Please design the shorter part of a folding table leaf, one per table, 300 a year. A hand lifts it and turns it over about a rod; the longer part follows on hinges.

Datum: the middle of the fold line, y towards the rim. The panels beside it are 22 mm solid walnut with the grain along y, flush above and below. Their edges are at x = ±305, and the rim is at y = 496. Three 16 mm barrel hinges enter the fold edge 18 mm deep, at mid-thickness, at x = 0 and ±254. The fold gap is 0.5 mm.

Screwed underneath:
- pivot saddles at (±292.5, 124 ± 19)
- a stiffener at (0 and ±250, 210)
- locks at (±291, 387 ± 18)
- tabs at (-289 and -265, 465), (289 and 265, 430) and (-45, 16 and 40)

The stiffener takes 4.8 mm screws, the rest 4 mm. The rim may be leaned on with 300 N. Humidity runs from 35 to 60 percent, and the surface will be sanded by 1 mm over the years.

Matching its neighbours settles most of this panel: edge-glued walnut, 22 mm thick, with the grain running from fold to rim. Its length then stays true along the seams, and only the 610 mm width moves.

The hinge bores are 15.9 mm, a press fit for the barrels, and leave 3 mm of wood above them. After 1 mm of sanding, 2 mm is still there. The screw pilots stop 4 mm short of the surface. All of them open in the underside, so one routing set-up places them; the hinge bores are drilled in a jig, which keeps them in line with the other part's.

The fold edge stands back 0.25 mm, half the gap. The upper edges at the fold and seams lose only a 0.5 mm arris, so the joints read as fine lines. The rim is rounded to 2 mm for the forearm.

A finger groove, 140 × 16 mm and 8 mm deep, lies 35 mm inside the rim underneath, where the hand takes hold to stow the leaf. The panel is varnished all over.

CAD program (CadQuery, mm):

```python
"""Short leaf. The half that the hand lifts; the long one follows it."""

import cadquery as cq

RADIUS = 686
TOP_T = 22
EASE, ARRIS = 2, 0.5  # the rim is rounded; seams and fold close to a hairline
LEAF_W = 610
FOLD_Y = -190  # the fold lies off centre, so that the leaf swings down past the legs
SEAM = LEAF_W / 2
SHORT_L, LONG_L = RADIUS + FOLD_Y, RADIUS - FOLD_Y
GRIP_L, GRIP_W, GRIP_DEEP, GRIP_IN = 140, 16, 8, 35  # finger grooves underneath
PILOT_4 = 2.8
PILOT_5 = 3.5
PILOT_DEEP = 18
LOCK_Y = 577
LOCK_IN = 14
LOCK_SCREW_Y = 18
PIVOT_Y = (FOLD_Y - LONG_L / 2) / 2
BLOCK_T = 25
BLOCK_SCREW_Y = 19
SADDLE_X = SEAM - BLOCK_T / 2
BATTEN_L = 560
BATTEN_END = 30
SHORT_BATTEN = 210
TAB_SCREW_X = (16, 40)
RIM_TAB_Y = (655, -620)
FOLD_TAB_X = -45
HINGE_HOLE = 15.9
HINGE_L = 18
HINGE_X = (-254, 0, 254)
FOLD_GAP = 0.5
BOTH = (-1, 1)


def batten_screws(length):
    return [(k * (length / 2 - BATTEN_END), SHORT_BATTEN) for k in (-1, 0, 1)]


def pilots(points, d):
    """Pilots in a panel's underside."""
    return cq.Workplane("XY").pushPoints(points).circle(d / 2).extrude(PILOT_DEEP)


# Each side of a leaf is laid out like a top half's seam, so that its tabs and locks meet theirs.
SHORT_TABS = [(s * (SEAM - x), FOLD_Y - s * y) for s, y in zip(BOTH, RIM_TAB_Y) for x in TAB_SCREW_X]
SHORT_TABS += [(FOLD_TAB_X, x) for x in TAB_SCREW_X]
SHORT_LOCKS = [(s * (SEAM - LOCK_IN), FOLD_Y + LOCK_Y + t * LOCK_SCREW_Y) for s in BOTH for t in BOTH]
SADDLES = [(s * SADDLE_X, FOLD_Y - PIVOT_Y + t * BLOCK_SCREW_Y) for s in BOTH for t in BOTH]

hinge_holes = (
    cq.Workplane("XZ", origin=(0, FOLD_GAP / 2, 0))
    .pushPoints([(x, TOP_T / 2) for x in HINGE_X])
    .circle(HINGE_HOLE / 2)
    .extrude(-HINGE_L)
)

grip = (
    cq.Workplane("XY", origin=(0, SHORT_L - GRIP_IN, 0))
    .slot2D(GRIP_L, GRIP_W)
    .extrude(GRIP_DEEP)
)

panel = (
    cq.Workplane("XY", origin=(0, FOLD_GAP / 2, 0))
    .box(LEAF_W, SHORT_L - FOLD_GAP / 2, TOP_T, centered=(True, False, False))
    .edges(">Z and (not >Y)")
    .chamfer(ARRIS)
    .edges("|X and >Y")
    .fillet(EASE)
    .cut(pilots(batten_screws(BATTEN_L), PILOT_5))
    .cut(pilots(SHORT_TABS + SHORT_LOCKS + SADDLES, PILOT_4))
    .cut(hinge_holes)
    .cut(grip)
)

result = panel
```
